A fuel tank with thin flat walls is tested with air at 0.21 bar. Upright stiffeners on the inside keep its two long walls from bulging. Design that stiffener.

- The wall is 3 mm steel and 797 mm high inside. One stiffener supports a strip of wall up to 346 mm wide.
- Other stiffeners cross the floor and the lid at the same places. They reach 40 mm up from the floor and 40 mm down from the lid, and end 12 mm short of the wall.
- At mid-height a 16 mm round rod runs across the tank and ties each pair of opposite stiffeners. It ends 7 mm from the wall and needs at least 30 mm of contact along its length.
- It must not yield under test.
- In service it stands in diesel fuel.
- 12 go into each tank, 3,600 a year.

I use a rolled angle, 40 × 40 × 4 mm in S235, sawn to length. One leg lies flat on the wall, which gives two edges to weld. The other stands into the tank and supplies the stiffness.

The strip loads the rib with 0.021 × 346 = 7.3 N/mm. The rod halves the span to about 398 mm, so the moment at the rod is 7.3 × 398² / 8 = 145 N·m. With a section modulus of 1,550 mm³ that makes 94 MPa, against a yield of 235 MPa.

The standing leg also gives the rod its seat. It reaches 40 mm from the wall and the rod stops at 7 mm, so they lie side by side for 33 mm.

The rib is 700 mm long. The cross stiffeners leave 717 mm free between them, so it goes in without trimming. The short lengths of wall beyond its ends are held by the floor and lid close by.

It stays bare, since it stands in diesel.

CAD program (FreeCAD, mm):

```python
"""Wall rib, drawn lying down: its length runs along x, from the middle both ways, and the wall is at z = 0."""

import FreeCAD as App
import Part
from FreeCAD import Vector

INNER_Z = (80, 880)
INNER_HEIGHT = INNER_Z[1] - INNER_Z[0]
RIB = (40, 4)
RIB_CLEAR = 50

length = INNER_HEIGHT - 2 * RIB_CLEAR

leg, t = RIB
outline = [(0, 0), (leg, 0), (leg, t), (t, t), (t, leg), (0, leg), (0, 0)]
profile = Part.makePolygon([Vector(-length / 2, y, z) for y, z in outline])
rib = Part.Face(profile).extrude(Vector(length, 0, 0))

result = rib
Part.show(result)
```
